People near a charging robot read its state from a coloured light in the cabinet's front, and this part is the window over that light. The wall is 1.5 mm painted steel with a Ø80 hole. Behind it, on the same axis, sits an RGB lamp module of Ø76 whose front is 9 mm behind the wall's inner face. The window must spread the light over the whole disc, keep out rain and splashes to IP54, and not be removable from outside. Output is 50 a year.

Opal acrylic scatters the light, so the separate LEDs merge into one disc. At 50 a year the lens is turned from rod and polished, which needs no mould.

It goes in from behind. A flange of Ø96 and 4 mm thick lies against the wall's inside and gives a bonding ring 8 mm wide round the Ø80 hole. That ring is the seal, and the flange cannot be pulled out through the hole. It leaves 5 mm to the lamp.

The front plug is Ø79.6, so it drops in with 0.2 mm all round. It is 3 mm high and stands 1.5 mm proud of the steel, with a 1 mm chamfer on its rim. The middle is raised another millimetre over Ø47.

The model, in build123d:

```python
"""Lamp lens."""

from functools import cache
from build123d import *

LEAD_IN = 0.5
LAMP_D = 80
WINDOW_FLANGE, WINDOW_T = 8, 4


def half_section(*corners):
    """A half section to revolve about Z, from corners (diameter, z) or (diameter, z, chamfer)."""
    spots = [Vector(c[0] / 2, c[1]) for c in corners]
    points = []
    for k, corner in enumerate(corners):
        if len(corner) > 2:
            points += [spots[k] + (spots[n % len(spots)] - spots[k]).normalized() * corner[2] for n in (k - 1, k + 1)]
        else:
            points.append(spots[k])
    with BuildSketch(Plane.XZ) as half:
        Polygon(*points, align=None)
    return half.sketch


@cache
def make_lamp_lens():
    """z = 0 on the wall's inner face, z pointing out of the cabinet."""
    flange, d = LAMP_D + 2 * WINDOW_FLANGE, LAMP_D - 0.4
    with BuildPart() as lens:
        revolve(half_section((0, -WINDOW_T), (flange, -WINDOW_T, LEAD_IN), (flange, 0), (d, 0), (d, 3, 1), (50, 3), (47, 4), (0, 4)), Axis.Z)
    return lens.part


result = make_lamp_lens()
```
